Oil for the rod end of a log grapple's cylinder crosses from a valve on the barrel to the far port through this pipe, at up to 300 bar and 25 l/min. At the valve it enters a 12S cone fitting for 12 mm tube, and at the port a banjo eye with a 12.1 mm socket 10 mm deep; from the tube stop in the fitting to the socket's floor is 82.5 mm, in a straight line 65 mm from the axis of the 92 mm barrel. It sits inside the grapple's body, where bark and dirt fall on it, and 200 are made a year.

Both ends are in line, so a straight piece of 12 mm tube sawn to 82.5 mm does the job with no bends. It is steel, so that it can be brazed into the banjo's socket and take the cutting ring at the cone fitting.

The wall is 2.5 mm. At 300 bar the hoop stress inside is 30 × (12² + 7²) / (12² − 7²) = 61 MPa, which leaves plenty for knocks and for the ring's bite. The cost is a 7 mm bore, in which 25 l/min runs at 10.8 m/s. That is fast, and I accept it over so short a length.

The pipe clears the barrel by 13 mm. It is zinc plated after brazing, as the torch would burn off any earlier coating.

The model, in build123d:

```python
"""Transfer pipe."""

from build123d import *

BONDED_SEAL_T = 2.03  # thickness of the steel ring
CYL_PORTS = [(66, 51), (258, 54)]  # along, and height of the port's face
VALVE_TO = 146
BANJO_NECK, BANJO_SOCKET, PIPE_D, PIPE_WALL = 26, 10, 12, 2.5
GRIP = {"name": "G3/8", "port": 16.66, "drill": 15.25, "spot": 28, "hex": 22, "cone": 20, "nut": 24, "bore": 8, "hose": 15, "bend": 70, "bar": 300,
        "tube": 12, "tube_in": 7.5, "eye": 28, "eye_bore": 17, "eye_h": 18, "seal": BONDED_SEAL_T}
STUD_H = 21
BOTTOM = (Align.CENTER, Align.CENTER, Align.MIN)
PIPE_START = STUD_H - GRIP["tube_in"]  # it bottoms in the stud's cone
PIPE_L = CYL_PORTS[1][0] - BANJO_NECK + BANJO_SOCKET - VALVE_TO - PIPE_START
d = PIPE_D
bore = PIPE_D - 2 * PIPE_WALL
length = PIPE_L

with BuildPart() as part:
    Cylinder(d / 2, length, align=BOTTOM)
    Hole(bore / 2)

result = part.part
```
